The left hood of a demolition robot's turret has a large service opening, and we need its cover. Valves and the sealed electric box sit behind it and give off heat.

X runs rearward from the slew axis, Z up from the ground. The hood's face is flat and upright, 518 mm from the machine's centreline. The opening runs from X −11 to 522 and up from Z 733. Its top edge rises from about 995 at the front, where a radius of 293 mm rounds off the corner, to 1,087 at the rear. The flat face goes on for 36 mm past the opening all round; at the front and top it then rounds off into a bevel.

M6 nuts are in the hood at (−22, 137, 268, 400 and 540; 716), (540; 920 and 1110), (415; 1088), (252; 1060), (85; 983) and (−14; 851).

Stay within 540 mm of the centreline, where the tracks end. Rain and rubble hit it. Sixty a year.

A cover over half a metre long that comes off by hand should be thin, but flat thin sheet drums and dents. So the panel is 2 mm DC01 with a raised field pressed into it, 5 mm high with sloping sides. DC01 is soft enough to form this without cracking. The field's top is 525 mm from the centreline, inside the tracks.

The blank is laser-cut, embossed, and then pierced, so that the forming doesn't pull the holes out of place.

The panel laps the hood by 34 mm all round. That covers the eleven nuts and sheds rain past the opening. The screw holes are 6.6 mm.

Twelve vents of 17 × 24 mm with rounded corners let warm air out, about 42 cm² in all. They sit in three columns at the rear of the raised field. Small holes keep most rubble out, but not driven rain: the electric box behind them has to stay sealed.

CAD program (FreeCAD, mm):

```python
"""Left side panel, drawn lying flat: X rearward from the slew axis, Y up from the ground, Z outward from the hood's face."""

import math
import FreeCAD as App
import Part
from FreeCAD import Vector


def polar(radius, angle, centre=(0, 0)):
    return (centre[0] + radius * math.cos(math.radians(angle)), centre[1] + radius * math.sin(math.radians(angle)))


def grid(xs, ys):
    return [(x, y) for x in xs for y in ys]


def heading(a, b):
    return math.degrees(math.atan2(b[1] - a[1], b[0] - a[0]))


CLEAR = {4: 4.5, 5: 5.5, 6: 6.6, 8: 9, 10: 11, 12: 13.5, 16: 17.5}  # ISO 273 medium
SILL_Z = 697
HOOD_BEVEL = 87
HOOD_REAR = 558
HOOD_CREASE = {-1: [(-140, SILL_Z), (-140, 1105, 422), (HOOD_REAR, 1224)],
               1: [(-318, SILL_Z), (-318, 982, 150), (-205, 1024, 60), (-55, 1130, 300), (HOOD_REAR, 1224)]}
PANEL_T = 2
PANEL_INSET = 8
EMBOSS_H = 5
PANEL_SCREWS = [(x, 716) for x in (-22, 137, 268, 400, 540)] + [(540, 920), (540, 1110), (415, 1088), (252, 1060), (85, 983), (-14, 851)]
EMBOSS = [(515, 778, 15), (515, 1008, 15), (122, 924, 60), (52, 862, 40), (85, 778, 45)]
VENTS, VENT, VENT_R = grid((413, 447, 481), (835, 872, 909, 946)), (24, 17), 8


def left_turn(a, b, c):
    return (heading(b, c) - heading(a, b) + 180) % 360 - 180


def outline(points, z=0):
    """Closed wire of lines and arcs through rounded corners (x, y, radius)."""
    corners = []
    for a, b, c in zip(points[-1:] + points[:-1], points, points[1:] + points[:1]):
        turn, radius = left_turn(a, b, c), b[2]
        back = radius * math.tan(math.radians(abs(turn) / 2))
        sagitta = radius / math.cos(math.radians(turn / 2)) - radius
        inward = heading(a, b) + turn / 2 + math.copysign(90, turn)
        corners.append([Vector(*p, z) for p in (polar(-back, heading(a, b), b), polar(sagitta, inward, b), polar(back, heading(b, c), b))])
    edges = []
    for corner, following in zip(corners, corners[1:] + corners[:1]):
        edges.append(Part.Arc(*corner).toShape())
        edges.append(Part.LineSegment(corner[2], following[0]).toShape())
    return Part.Wire(edges)


def centred(width, height, radius, at=(0, 0)):
    x, y = at
    return outline([(x + i * width / 2, y + j * height / 2, radius) for i, j in ((-1, -1), (1, -1), (1, 1), (-1, 1))])


def beside(points, distance):
    """The line that runs that far to the left of an open line."""
    out = [polar(distance, heading(*points[:2]) + 90, points[0])]
    for a, b, c in zip(points, points[1:], points[2:]):
        turn = left_turn(a, b, c)
        corner = polar(distance / math.cos(math.radians(turn / 2)), heading(a, b) + turn / 2 + 90, b)
        out.append((*corner, b[2] - math.copysign(1, turn) * distance) if len(b) > 2 else corner)
    return out + [polar(distance, heading(*points[-2:]) + 90, points[-1])]


def pad(wire, low, high):
    """Extrudes a closed wire from low to high."""
    face = Part.Face(wire)
    face.translate(Vector(0, 0, low))
    return face.extrude(Vector(0, 0, high - low))


def panel_edge(s, inset):
    line = beside(HOOD_CREASE[s], -HOOD_BEVEL - inset)
    line = [(*p[:2], max(p[2], 20)) if len(p) > 2 else p for p in line]
    rear, low, slope = HOOD_REAR - inset + PANEL_INSET - 2, SILL_Z + inset - PANEL_INSET + 2, math.tan(math.radians(heading(*line[-2:])))
    return [(line[0][0], low, 6), *line[1:-1], (rear, line[-1][1] + (rear - line[-1][0]) * slope, 6), (rear, low, 6)]


def emboss_form(skin):
    top = EMBOSS[-1:] + EMBOSS + EMBOSS[:1]
    form = Part.makeBox(900, 700, 40 + PANEL_T - skin, Vector(-200, 600, -40))
    sections = [outline(beside(top, d + skin * math.tan(math.atan(EMBOSS_H / 10) / 2))[1:-1], z - skin)
                for z, d in ((PANEL_T, -10), (PANEL_T + EMBOSS_H, 0))]
    form = form.fuse(Part.makeLoft(sections, True, True)).removeSplitter()
    for z, radius in ((PANEL_T + EMBOSS_H, 6 + PANEL_T - skin), (PANEL_T, 6 + skin)):
        edges = [e for e in form.Edges
                 if all(abs(v.Z - z + skin) < 0.01 for v in e.Vertexes)
                 and 0 < e.CenterOfMass.x < 600 and 650 < e.CenterOfMass.y < 1200]
        form = form.makeFillet(radius, edges)
    return form


panel = emboss_form(0).cut(emboss_form(PANEL_T))
panel = panel.common(pad(outline(panel_edge(-1, PANEL_INSET)), -1, 20))
panel = panel.cut([Part.makeCylinder(CLEAR[6] / 2, 600, Vector(x, y, -300)) for x, y in PANEL_SCREWS])
panel = panel.cut([pad(centred(VENT[1], VENT[0], VENT_R, spot), 0, 20) for spot in VENTS])

result = panel.removeSplitter()
Part.show(result)
```
